The housing covers an electric cylinder's belt drive and gives the cylinder its rear mounting. Datum: screw axis and joint face, positive to the rear.

- Motor plate: 65 mm wide, from 27.5 mm below to 102.5 mm above the axis, with its top slightly crowned. M4 threads at ±27 mm across, −16.25, 16.25 and 79.5 mm up; 3 mm dowels at ±27, 0.
- Belt: 40.5 mm wide over its pulleys, whose teeth end at 15.3 mm. Pulley axes at 0 and 67.5 mm up; the upper one moves 1 mm each way and has 42 mm flanges to 16.7 mm. Both 28 mm hubs end at 22.3 mm.
- Machine: four M6 screws on a 32.5 mm square about the axis, up to 16 mm deep. No opening into the belt's space.
- Thrust 2,100 N both ways.
- Room: 45 mm behind the joint. Splashes; 400 a year.

A casting would suit this shape, but its tool is hard to pay back over 400 a year. I mill it from 6061 and anodise it.

Only the lower part carries thrust, so it is 35 mm deep there and 26 mm above. The belt's space is 16.5 mm deep in front of the mounting threads. That leaves 18.5 mm of metal for holes drilled 17.5 mm, so they stay blind with 1 mm to spare, provided that their bottoms are flat. An ordinary 5 mm drill has a 1.5 mm point, which would reach 19 mm and break through by 0.5 mm, so these holes must be finished to depth with a flat-bottomed drill. A 32 mm pocket goes on to 23.5 mm for the lower hub, and the upper pulley's space is that deep throughout.

The space is 45 mm wide, about 2 mm clear of the belt on each side. Between the screws, side pockets thin the walls to 4 mm to save mass. Four of the six M4 screws lie evenly about the axis, so each takes 2,100/4 = 525 N, or 60 MPa.

The part in CadQuery (millimetres):

```python
"""Belt housing."""

import cadquery as cq

AXIS_Z = 27.5
CENTRES = 67.5
BOLT_SQUARE = 32.5  # ISO 15552 size 32, on the rear face
BOLT_D = 6
EDGE = 0.3
DOWEL_LEN = 10
DOWEL_SLIP = 3.2
DOWEL_DEPTH = DOWEL_LEN / 2 + 1
PORT_D = 5
CASE_W, CASE_H, CASE_R, CROWN = 65, 130, 2, 3
HOUSING_LEN, STEP_T, STEP_H = 26, 9, 58
ROOM_W, ROOM_DEPTH, ROOM_R, WALL = 45, 23.5, 5.5, 4
BELT_ROOM_DEPTH, HUB_ROOM_D = 16.5, 32  # shallower before the rear mounting threads
BAYS = [(24, 72), (85.5, 97)]  # between the screws the walls are thinned
TENSION = 1  # the motor slides this far each way
CASE_SCREW_HOLE = 4.5
CASE_SCREW_SEAT = 7.6
CASE_SCREW_IN = 8
CASE_SCREW_X = 27
LOWER_SCREWS = [(sx * CASE_SCREW_X, sy * BOLT_SQUARE / 2) for sy in (-1, 1) for sx in (-1, 1)]
UPPER_SCREWS = [(sx * CASE_SCREW_X, CENTRES + 12) for sx in (-1, 1)]
LOWER_SCREW_LEN, UPPER_SCREW_LEN = 35, 30
CASE_DOWELS = [(sx * CASE_SCREW_X, 0) for sx in (-1, 1)]
REAR_THREAD, REAR_DRILLED = 16, 17.5  # BG of ISO 15552, for a rear hinge with screws to M6x20; blind


def square(side, y=0):
    return [(sx * side / 2, y + sy * side / 2) for sx, sy in ((1, 1), (-1, 1), (-1, -1), (1, -1))]


BOLTS = square(BOLT_SQUARE)


def case_blank(length):
    half, top = CASE_W / 2, CASE_H - AXIS_Z
    return (
        cq.Workplane("XY")
        .moveTo(-half, top - CROWN)
        .lineTo(-half, -AXIS_Z)
        .lineTo(half, -AXIS_Z)
        .lineTo(half, top - CROWN)
        .threePointArc((0, top), (-half, top - CROWN))
        .close()
        .extrude(length)
        .edges("|Z")
        .fillet(CASE_R)
    )


def side_bay(low, high):
    return (
        cq.Workplane("XY", origin=(0, (low + high) / 2, 0))
        .rect(CASE_W - 2 * WALL, high - low)
        .extrude(ROOM_DEPTH)
        .edges("|Z")
        .fillet(ROOM_R)
    )


back = HOUSING_LEN + STEP_T
front_plane = cq.Workplane("XY")
rear_plane = cq.Workplane("XY", origin=(0, 0, back))

step = (
    cq.Workplane("XY")
    .box(2 * CASE_W, CASE_H, STEP_T, centered=(True, True, False))
    .translate((0, STEP_H - AXIS_Z + CASE_H / 2, HOUSING_LEN))
)
housing = case_blank(back).cut(step).faces("<Z or >Z").edges().chamfer(EDGE)

# belt room, then the deeper hub rooms
housing = (
    housing.copyWorkplane(front_plane)
    .pushPoints([(0, (CENTRES + TENSION) / 2)])
    .slot2D(CENTRES + TENSION + ROOM_W, ROOM_W, 90)
    .cutBlind(BELT_ROOM_DEPTH)
    .pushPoints([(0, 0)])
    .circle(HUB_ROOM_D / 2)
    .pushPoints([(0, CENTRES)])
    .slot2D(2 * TENSION + ROOM_W, ROOM_W, 90)
    .cutBlind(ROOM_DEPTH)
)
for low, high in BAYS:
    housing = housing.cut(side_bay(low, high))

for places, length in ((LOWER_SCREWS, LOWER_SCREW_LEN), (UPPER_SCREWS, UPPER_SCREW_LEN)):
    housing = (
        housing.copyWorkplane(rear_plane)
        .pushPoints(places)
        .cboreHole(CASE_SCREW_HOLE, CASE_SCREW_SEAT, back - length + CASE_SCREW_IN)
    )

housing = (
    housing.copyWorkplane(front_plane)
    .pushPoints(CASE_DOWELS)
    .circle(DOWEL_SLIP / 2)
    .cutBlind(DOWEL_DEPTH)
    .copyWorkplane(rear_plane)
    .pushPoints(BOLTS)
    .circle(BOLT_D / 2)
    .cutBlind(-REAR_THREAD)
    .pushPoints(BOLTS)
    .circle(PORT_D / 2)
    .cutBlind(-REAR_DRILLED)
)

result = housing
```
